The sun gear of a reducer's first stage drives three 29-tooth gears of module 2.5, 25° pressure angle and -0.1 profile shift, at 53 mm centre distance and a ratio of 29 to 13. They lie 4.5 to 15 mm behind the output face. Its shaft has a JIS D 2001 spline, 15 x 10 x 1.25, that ends 7 mm behind that face, and a ground 20.01 mm seat from about 20 mm on; a ball bearing follows at 28 mm. A motor hub on the same spline butts against the pinion 3 mm ahead of the face. The torque is 22 Nm in steady work and 88 Nm in a collision. Free play on the shaft would show at a joint allowed 1 arcmin, at 1/89 of its size. We make 3,000 a year.

Thirteen teeth with a shift of +0.3 fill the 53 mm centre distance. The teeth run from -3 to 16 mm, past the gears at both ends, so their endwise position is not critical.

The pinion is 16MnCr5, turned from bar, broached, hobbed and carburised. Hardening moves the broached spline, so it gets 0.06 mm of play. Left free, that would add 0.06 / 6.25 / 89 rad, or 0.37 arcmin, at the joint.

A 26 mm hub behind the teeth therefore presses onto the shaft's seat with 0.04 mm of interference. It centres the pinion and holds about 44 Nm by friction, twice the steady torque; the spline takes what a collision adds. The hub's bore is ground after hardening. Its wall is 3 mm, and it ends 0.5 mm ahead of the bearing. Between spline and tooth root 6.3 mm of rim remains.

CAD program (FreeCAD, mm):

```python
"""Pinion."""

from math import acos, cos, degrees, pi, radians, sin, tan
import FreeCAD as App
import Part
from FreeCAD import Vector


class Teeth:
    def __init__(self, count, module, angle, shift, backlash, tip_d, dedendum=1.25):
        self.count = count
        self.module = module
        self.angle = angle
        self.shift = shift
        self.backlash = backlash
        self.tip_d = tip_d
        self.dedendum = dedendum

    @property
    def root_d(self):
        return self.module * (self.count + 2 * (self.shift - self.dedendum))


PINION = Teeth(13, 2.5, 25, 0.3, 0.05, 39)
INPUT_SPLINE = Teeth(10, 1.25, 20, 0.8, 0.03, 14.75, dedendum=1)  # involute spline JIS D 2001, 15 x 10 x 1.25, sliding fit
PINION_PLAY = 0.06  # on its spline, which is cut soft: room for what the quench moves; the pinion is centred by its hub
PINION_ROOT_FILLET = 0.9
PINION_Z, PINION_BACK_Z = -3, 16
HUB_D, HUB_BORE, HUB_END_Z, HUB_FILLET = 26, 19.97, 27.5, 0.8  # pressed on the bearing seat of the input shaft
INPUT_SEAT_Z = 19
CHAMFER = 0.5


def polar(r, angle):
    return r * cos(radians(angle)), r * sin(radians(angle))


def is_corner(edge, d, z):
    """Whether a round edge of a turned body is the one at that diameter and depth."""
    return abs(edge.Curve.Radius - d / 2) < 1e-3 and abs(edge.Curve.Center.z - z) < 1e-3


def flank(teeth, d0, d1, play=0, steps=4):
    """(radius, angle from the tooth's middle) along an involute flank."""
    pitch_d, alpha = teeth.module * teeth.count, radians(teeth.angle)
    base_d = pitch_d * cos(alpha)
    thick = teeth.module * (pi / 2 + 2 * teeth.shift * tan(alpha)) - teeth.backlash + play
    d0 = max(d0, base_d)
    points = []
    for d in (d0 + (d1 - d0) * k / steps for k in range(steps + 1)):
        roll = acos(base_d / d)
        points.append((d / 2, degrees(thick / pitch_d + tan(alpha) - alpha - tan(roll) + roll)))
    return points


def tooth_gaps(teeth, z0, z1, root_fillet=0):
    """All gaps of a wheel, one of them on -x."""
    half = 180 / teeth.count
    side = flank(teeth, teeth.root_d + 2 * root_fillet, teeth.tip_d + 0.4)
    right = [Vector(*polar(r, a - half), z0) for r, a in side]
    left = [Vector(*polar(r, half - a), z0) for r, a in side]
    outside = Vector(teeth.tip_d / 2 + 1, 0, z0)
    right_flank = Part.BSplineCurve()
    right_flank.interpolate(right)
    left_flank = Part.BSplineCurve()
    left_flank.interpolate(left[::-1])
    outline = Part.Wire([
        right_flank.toShape(),
        Part.LineSegment(right[-1], outside).toShape(),
        Part.LineSegment(outside, left[-1]).toShape(),
        left_flank.toShape(),
        Part.Arc(left[0], Vector(teeth.root_d / 2, 0, z0), right[0]).toShape(),
    ])
    gap = Part.Face(outline).extrude(Vector(0, 0, z1 - z0))
    return [
        gap.rotated(Vector(0, 0, 0), Vector(0, 0, 1), 180 + k * 360 / teeth.count)
        for k in range(teeth.count)
    ]


def spline_bore(teeth, play, chords=4):
    """Corners of the broached bore that takes a spline. A key lies on +x."""
    side = flank(teeth, teeth.root_d + 0.5, teeth.tip_d + 0.4, play, chords)
    tooth = [(r, -a) for r, a in side] + side[::-1]
    return [polar(r, a + (k + 0.5) * 360 / teeth.count) for k in range(teeth.count) for r, a in tooth]


wheel = Part.makeCylinder(PINION.tip_d / 2, PINION_BACK_Z - PINION_Z, Vector(0, 0, PINION_Z))
hub = Part.makeCylinder(HUB_D / 2, HUB_END_Z - PINION_BACK_Z, Vector(0, 0, PINION_BACK_Z))
seat = Part.makeCylinder(HUB_BORE / 2, HUB_END_Z - INPUT_SEAT_Z, Vector(0, 0, INPUT_SEAT_Z))
lead_in = Part.makeCone(HUB_BORE / 2, HUB_BORE / 2 + CHAMFER, CHAMFER, Vector(0, 0, HUB_END_Z - CHAMFER))
pinion = wheel.fuse(hub).cut(seat).cut(lead_in)
round_edges = [e for e in pinion.Edges if isinstance(e.Curve, Part.Circle)]
pinion = pinion.makeFillet(HUB_FILLET, [
    e for e in round_edges
    if is_corner(e, HUB_D, PINION_BACK_Z) or is_corner(e, HUB_BORE, INPUT_SEAT_Z)
])

corners = [Vector(x, y, PINION_Z) for x, y in spline_bore(INPUT_SPLINE, PINION_PLAY)]
bore = Part.Face(Part.makePolygon(corners + corners[:1])).extrude(Vector(0, 0, INPUT_SEAT_Z - PINION_Z))

result = pinion.cut(tooth_gaps(PINION, PINION_Z, INPUT_SEAT_Z, PINION_ROOT_FILLET)).cut(bore).removeSplitter()
Part.show(result)
```
